Behind a vacuum chamber stands a level stainless tube, 38.1 mm outside, 32.2 inside and 1211 long, in which a shaft runs on rollers. We need the flange that joins the tube to the chamber and aims it; 12 a year.

Its front meets an ISO 3669 CF40 face, with a flat rubber gasket 48.15 x 39 x 2 between them. On that face's 58.7 circle are:
- six M6 bolts, the first at 0° (level)
- two 4 mm pins at 30° and 150°, standing out 6
- two M3 threads, at top and bottom, which hold the arm together until it is bolted on

The shaft's rear rollers fit the tube almost without play and go in through this flange. The tube weighs 3.1 kg and carries a 1.1 kg slider up to 1.1 m behind the flange. Inside is vacuum down to 1e-6 mbar, and the assembly is baked at 100 °C.

Aim matters most here: every 0.01 of tilt across the 70 mm face moves the tube's far end by 0.01 x 1211/70 = 0.17. So the front is faced square to the tube after welding, when the weld can no longer pull it. The knife edge lies 0.65 below the face. A pair of them squeezes the 2 mm gasket to 1.3 as the metal faces meet, so the rubber does not set the angle.

The flange is turned from 304L, which welds well to a stainless tube. It is 12.7 thick. A socket 9 deep and 38.2 across holds the tube straight for welding. In front of it the mouth is bored to 32.6, also after welding; being 0.4 wider than the tube's bore, it leads the rollers in.

The pins' holes are 4.04, a close sliding fit, so the aim returns whenever the arm is refitted. Counterbores 3.4 deep sink the M3 heads.

The model, in CadQuery:

```python
"""Tube flange. CF40, its sealing face at z = 0; that is faced square to the tube after welding, since it aims the shaft."""

import math
import cadquery as cq

CLEAR = {2: 2.4, 3: 3.4, 4: 4.5, 5: 5.5, 6: 6.6, 8: 9}
COUNTERBORE = {3: 6, 4: 7.5, 5: 9.5, 6: 11}
EDGE = 0.5
DOWEL_PLAY = 0.04
WELD_PLAY = 0.1
TUBE_D = 38.1
TUBE_SOCKET = 9
TUBE_MOUTH = 32.6  # the flange's bore, cut after welding; it leads the rear rollers in
CF_D, CF_T = 70, 12.7  # ISO 3669 CF40
CF_CIRCLE, CF_HOLE = 58.7, 6.7  # ISO 3669 bolt circle
CF_RECESS, CF_KNIFE, CF_FLOOR = 48.3, 41.9, 1.2  # ISO 3669 gasket recess
KNIFE_DEPTH, KNIFE_ANGLE, KNIFE_BACK = 0.65, 20, 0.3  # ISO 3669 knife edge
KNIFE_FOOT = KNIFE_DEPTH + (CF_RECESS - CF_KNIFE) / 2 * math.tan(math.radians(KNIFE_ANGLE))
KNIFE_FOOT_R = 0.75  # left by the cutter, behind the gasket
SMALL_HEAD_SUNK = 3.4
ARM_DOWEL_D = 4
ARM_DOWEL_ANGLES = (30, 150)

ARM_DOWELS = [
    (CF_CIRCLE / 2 * math.cos(math.radians(a)), CF_CIRCLE / 2 * math.sin(math.radians(a)))
    for a in ARM_DOWEL_ANGLES
]


def knife_recess():
    """The gasket recess of a CF40 face, with its knife edge."""
    wall, tip = CF_RECESS / 2, CF_KNIFE / 2
    return (
        cq.Workplane("XZ")
        .polyline([
            (0, 0),
            (0, CF_FLOOR),
            (tip - KNIFE_BACK, CF_FLOOR),
            (tip, KNIFE_DEPTH),
            (wall, KNIFE_FOOT),
            (wall, 0),
        ])
        .close()
        .revolve(360, (0, 0), (0, 1))
        .edges(">Z")
        .fillet(KNIFE_FOOT_R)
    )


flange = (
    cq.Workplane("XY")
    .circle(CF_D / 2)
    .extrude(CF_T)
    .edges("%CIRCLE")
    .chamfer(EDGE)
    .cut(knife_recess())
)

flange = (
    flange.faces(">Z")
    .workplane(origin=(0, 0, CF_T))
    .cboreHole(TUBE_MOUTH, TUBE_D + WELD_PLAY, TUBE_SOCKET)
    .polarArray(CF_CIRCLE / 2, 0, 360, 6)
    .hole(CF_HOLE)
    .polarArray(CF_CIRCLE / 2, 90, 360, 2)
    .cboreHole(CLEAR[3], COUNTERBORE[3], SMALL_HEAD_SUNK)
    .pushPoints(ARM_DOWELS)
    .hole(ARM_DOWEL_D + DOWEL_PLAY)
)

result = flange
```
